- Moves the air in a table fan: at least 15 m³ a minute at 1,300 rpm, from about 20 W at the shaft. It turns clockwise seen from the front and blows forward.
- Shaft: 8 mm, with a 3 x 16 mm cross pin that drives the impeller. Distances are from the pin's centre.
- A screwed cap presses the impeller back against the pin; its seat on the shaft is 32.5 mm ahead.
- Behind it, a nut 42 mm across, and 60 mm over its finger grips, ends 23 mm back.
- The wire guard leaves 206 mm of radius at the pin. It comes within 25 mm behind and 67 mm ahead near the outer edge. Keep 15 mm clear of it.
- Users take it off to wash it. It may run all night.
- 100,000 a year.

Size comes from the guard: 373 mm across leaves about 20 mm to the wire. I estimate 3 N of thrust at 20 W, so the flow is √(3 × 0.103 / 2.4) = 0.36 m³/s, or 21 m³ a minute, to be tested.

One ABS moulding does the job. Its five blades don't overlap along the axis, and the hub's outside is drafted both ways, so the mould opens straight. They are 2.2 mm thick and cambered, and flatten from about 24 degrees at the hub to 11 at the tip, because the tip moves faster. Each pulls on its root with about 50 N, or 0.5 MPa.

The hub is a hollow cup, 92 mm across and 44 mm deep, with five ribs to a central sleeve. The sleeve's bore is drafted, so three straight lands inside it centre the impeller on the shaft with 0.05 mm of room each.

A 3.2 mm slot across the sleeve's rear end drops over the pin. The cap seats on the hub's front, so the clamp runs straight through the sleeve.

Between and ahead of the blades, the hub's outside widens toward the rear by 0.5 degrees, so that the front half of the mould draws off it. Under the blades only the rear half can form it, and there that slope would catch by up to 0.24 mm. So under each blade the outside is set in, and narrows by 0.5 degrees from the blade's underside back to the rim, which leaves at least 1.8 mm of wall. The steps at the sides of these recesses lean by 3 degrees, so that the mould's halves can shut against each other there.

The model, in FreeCAD:

```python
"""Impeller. The origin is the middle of the hub, with z forward along the shaft; the pin's centre is at z = PIN_AT."""

from math import cos, radians, tan
import FreeCAD as App
import Part
from FreeCAD import Vector

WALL, PLAY = 2.4, 0.2  # moulded walls; running fits, on the diameter
PIN_D = 3
PIN_L = 16
BLADES = 5
BLADE_ANGLE = 5
BLADE_T = 2.2
HUB_R = 46
HUB_HALF = 22
HUB_SLEEVE = 13
HUB_BORE = 8.1
PIN_AT = -10.5
BLADE_EDGE = [(27, 32), (60, 38), (90, 45), (120, 49), (150, 44), (172, 30), (184, 8), (186, -12), (181, -33), (169, -45), (150, -42), (120, -28), (90, -15), (62, -7.5), (40, -7)]
BLADE_PITCH, CAMBER_R = [(20, 14, 26), (80, 15, 20), (135, 8, 14), (195, -5, 11)], 350  # distance, middle of the chord, angle: 20 W at the shaft and 3 N of thrust at 1300 rpm


def post(d, z0, z1, draft):
    """A round boss, pin or hole, d across at z0, that narrows by the draft toward z1."""
    height = abs(z1 - z0)
    direction = Vector(0, 0, 1 if z1 > z0 else -1)
    return Part.makeCone(d / 2, d / 2 - height * tan(radians(draft)), height, Vector(0, 0, z0), direction)


def cup(radius, depth, corner, draft):
    """A drafted cup form with its flat end on z = 0 and its rim below."""
    form = post(2 * radius, -depth, 0, draft)
    top = max(form.Edges, key=lambda edge: edge.CenterOfMass.z)
    return form.makeFillet(corner, [top])


def block(length, width, height, draft):
    """A drafted block, length by width on z = 0, that narrows by the draft toward z = height."""
    x, y = length / 2, width / 2
    inset = abs(height) * tan(radians(draft))
    wedge = Part.makeWedge(-x, 0, -y, inset - y, inset - x, x, abs(height), y, y - inset, x - inset)
    return wedge.rotated(Vector(0, 0, 0), Vector(1, 0, 0), 90 if height > 0 else -90)


def ring(shape, start, count):
    """Copies of a shape, evenly spaced around the shaft from the start angle."""
    return [shape.rotated(Vector(0, 0, 0), Vector(0, 0, 1), start + i * 360 / count) for i in range(count)]


def blade_sheet(below, above):
    """The twisted, cambered sheet that a blade is cut from, between two heights off its middle."""
    sections = []
    for x, middle, angle in BLADE_PITCH:
        curve = [(y, (y - middle) * tan(radians(angle)) + (y - middle) ** 2 / (2 * CAMBER_R) - 2) for y in (-60, 0, 60)]
        low, high = [[Vector(x, y, z + lift / cos(radians(angle))) for y, z in curve] for lift in (below, above)]
        section = Part.Wire([
            Part.Arc(low[0], low[1], low[2]).toShape(),
            Part.LineSegment(low[2], high[2]).toShape(),
            Part.Arc(high[2], high[1], high[0]).toShape(),
            Part.LineSegment(high[0], low[0]).toShape(),
        ])
        sections.append(section)
    return Part.makeLoft(sections, True, False, False, 8)


points = [Vector(x, y, 0) for x, y in BLADE_EDGE]
edge = Part.BSplineCurve()
edge.interpolate(points)
outline = Part.Face(Part.Wire([edge.toShape(), Part.LineSegment(points[-1], points[0]).toShape()]))
blade = (
    outline.extrude(Vector(0, 0, 60))
    .fuse(outline.extrude(Vector(0, 0, -60)))
    .common(blade_sheet(-BLADE_T / 2, BLADE_T / 2))
)

# under a blade the rear half of the mould forms the hub's outside, so there it is set in and narrows toward the rear
relief = (
    block(44, 44, 2 * HUB_HALF, 3)
    .translated(Vector(45, 13, -HUB_HALF - 1))
    .common(blade_sheet(-2 * HUB_HALF, 0))
    .cut(post(2 * HUB_R - 0.4, HUB_HALF, -HUB_HALF - 2, 0.5))
)

impeller = cup(HUB_R, 2 * HUB_HALF, 6, 0.5).translated(Vector(0, 0, HUB_HALF))
for one_relief, one_blade in zip(ring(relief, BLADE_ANGLE, BLADES), ring(blade, BLADE_ANGLE, BLADES)):
    impeller = impeller.cut(one_relief).fuse(one_blade)

# turned so that the seam of its round corner falls inside a rib
cavity = (
    cup(HUB_R - WALL, 2 * HUB_HALF - WALL, 6 - WALL, 0.6)
    .translated(Vector(0, 0, HUB_HALF - WALL))
    .rotated(Vector(0, 0, 0), Vector(0, 0, 1), BLADE_ANGLE + 18)
)
impeller = impeller.cut(cavity)

rib = block(HUB_R - 7, 1.8, -18, 0.6).translated(Vector(HUB_R / 2 + 1.2, 0, HUB_HALF - 1.5))
ribs = ring(rib, BLADE_ANGLE + 18, BLADES)
impeller = (
    impeller.multiFuse(ribs)
    .fuse(post(HUB_SLEEVE + 1, HUB_HALF - 1, PIN_AT - 3, 0.6))
    .cut(post(HUB_BORE + 0.7, PIN_AT - 3, HUB_HALF, 0.55))
)

# three straight lands in the drafted bore centre it on the shaft
land = Part.makeBox(1, 1.6, HUB_HALF - PIN_AT - PIN_D, Vector(HUB_BORE / 2, -0.8, PIN_AT + PIN_D))
impeller = impeller.multiFuse(ring(land, 90, 3))

# the cross pin drives in this slot
slot = Part.makeBox(
    PIN_L + 2, PIN_D + PLAY, 10, Vector(-(PIN_L + 2) / 2, -(PIN_D + PLAY) / 2, PIN_AT + PIN_D / 2 - 10)
)
impeller = impeller.cut(slot)

result = impeller.removeSplitter()
Part.show(result)
```
